This is the floor of a cabinet's lower compartment, carrying 30 kg (295 N) between four 20 mm square posts whose inner faces are 808 mm apart across and 358 mm front to rear. From the floor and the cabinet's centre: side rails offer support at 120.7 mm, reaching out to 422.5 mm; corner plates screw up from below at 100 mm with M4 screws at 356 and 389 mm across on the front and rear edges, 189 mm from centre; and a back panel stands on the rear, its foot at 132.5 mm on 0.5 mm nut heads, with M4 screws at 200 mm across and 189 mm from centre. Doors 15 mm thick, flush with the front at 199 mm, have their lower edge at 123 mm, need a steel stop 20 mm behind the front for their magnets, and turn in 7.2 mm bushes, located by separate lugs below, at 391.5 mm across and 191.5 mm forward; 10,000 a year.

One folded tray of 0.8 mm DC01 does all of this. The floor lies at 132 mm and steps down 12 mm to a sill at 120 mm. The step is the door's steel stop, and the sill leaves a 3 mm gap under the door.

The main tray is 807 mm wide, to fit between the posts. Side wings, 351 mm deep, pass between front and rear posts and turn down 11.3 mm onto the rails. The load therefore stands on the rails and does not hang on screws.

Front and rear edges return 17 mm underneath and hold rivet nuts for the corner plates; two more at the rear take the back's screws. The sill's holes for the bushes are 8 mm, so only the lugs locate them.

The tray is punched flat and folded, with open corners. Ribs are welded under it separately, and it is powder coated.

The model, in OpenSCAD:

```openscad
// Bottom. z = 0 is its underside, 100 mm above the floor; x and y start at the cabinet's centre, and the front looks toward -y.

$fn = 96;

WIDTH = 850;
DEPTH = 400;
PROUD = 1; // of the top over the posts
FLOOR_GAP = 100; // under the body
EDGE = 20; // front edges of top, decks and shelves
TUBE = 20;
SHEET = 0.8;
SKIN = 0.7;
X_OUT = WIDTH / 2 - PROUD;
Y_OUT = DEPTH / 2 - PROUD;
X_IN = X_OUT - TUBE;
Y_IN = Y_OUT - TUBE;
POST_Y = Y_OUT - TUBE / 2;
SIDES = [-1, 1];
NUT_HOLE = 6.2;
RAIL_TOP = FLOOR_GAP + TUBE;
GUSSET_SCREWS = [35, 68];
DECK_X = X_IN - 0.5;
WING_X = X_OUT - 1.5;
STEP = 12;
STOP_Y = -Y_IN; // face of the stops
RETURN_Y = Y_IN + 3; // edge of the returns
DECK_H = EDGE + STEP;
BACK_SCREW_X = 200;
GAP = 3;
DOOR_T = 15;
PIVOT_X = 9.5;
BUSH_WAY = 8;
HINGE_X = X_IN - GAP - PIVOT_X;
HINGE_Y = -Y_OUT + DOOR_T / 2;
EPS = 0.01;

// Arc in a right-angled corner p, entered along a and left along b.
function bend(p, a, b, r) =
    [for (w = [0 : 360 / $fn : 90]) p - a * r * (1 - sin(w)) + b * r * (1 - cos(w))];

// Section of a sheet that lies left of the points, bent at an inside radius of its thickness.
module folded(points, t) {
    n = len(points);
    along = [for (i = [1 : n - 1]) (points[i] - points[i - 1]) / norm(points[i] - points[i - 1])];
    left = [for (d = along) [-d.y, d.x]];
    back = [
        for (i = [0 : n - 1])
            let (a = left[max(i - 1, 0)], b = left[min(i, n - 2)])
                points[i] + (a + b) * t / (1 + a * b)
    ];
    // radii on the side of the points
    radii = [for (i = [1 : n - 2]) cross(along[i - 1], along[i]) < 0 ? t : 2 * t];

    polygon([
        points[0],
        for (i = [1 : n - 2]) each bend(points[i], along[i - 1], along[i], radii[i - 1]),
        points[n - 1],
        back[n - 1],
        for (i = [n - 2 : -1 : 1]) each bend(back[i], -along[i], -along[i - 1], 3 * t - radii[i - 1]),
        back[0]
    ]);
}

// Holes through one wall, whose lower face is at z.
module drill(places, z, d, t) {
    difference() {
        children();
        for (p = places)
            translate([p.x, p.y, z - EPS])
                cylinder(d = d, h = t + 2 * EPS);
    }
}

// A tray whose floor steps down to a sill under the doors; rear and front go on from the floor's rear edge and the sill's lower edge.
module deck(rear, front, side_x, side_z) {
    profile = concat(
        rear,
        [[STOP_Y, DECK_H], [STOP_Y, EDGE], [-Y_OUT, EDGE], [-Y_OUT, 0]],
        front
    );
    wings = [[side_x, side_z], [side_x, DECK_H], [-side_x, DECK_H], [-side_x, side_z]];

    drill([for (s = SIDES) [s * HINGE_X, HINGE_Y]], EDGE - SHEET, BUSH_WAY, SHEET)
        union() {
            rotate([90, 0, 90])
                linear_extrude(2 * DECK_X, center = true)
                    folded(profile, SHEET);
            rotate([90, 0, 0])
                linear_extrude(2 * (Y_IN - 3.5), center = true)
                    folded(wings, SHEET);
        }
}

module bottom() {
    drill([for (s = SIDES) [s * BACK_SCREW_X, POST_Y]], DECK_H - SHEET, NUT_HOLE, SHEET)
        drill(
            [for (s = SIDES, f = SIDES, d = GUSSET_SCREWS) [s * (X_OUT - d), f * POST_Y]],
            0, NUT_HOLE, SHEET
        )
            deck(
                [[RETURN_Y, 0], [Y_OUT, 0], [Y_OUT, DECK_H]],
                [[-RETURN_Y, 0]],
                WING_X,
                RAIL_TOP + SKIN - FLOOR_GAP
            );
}

bottom();
```
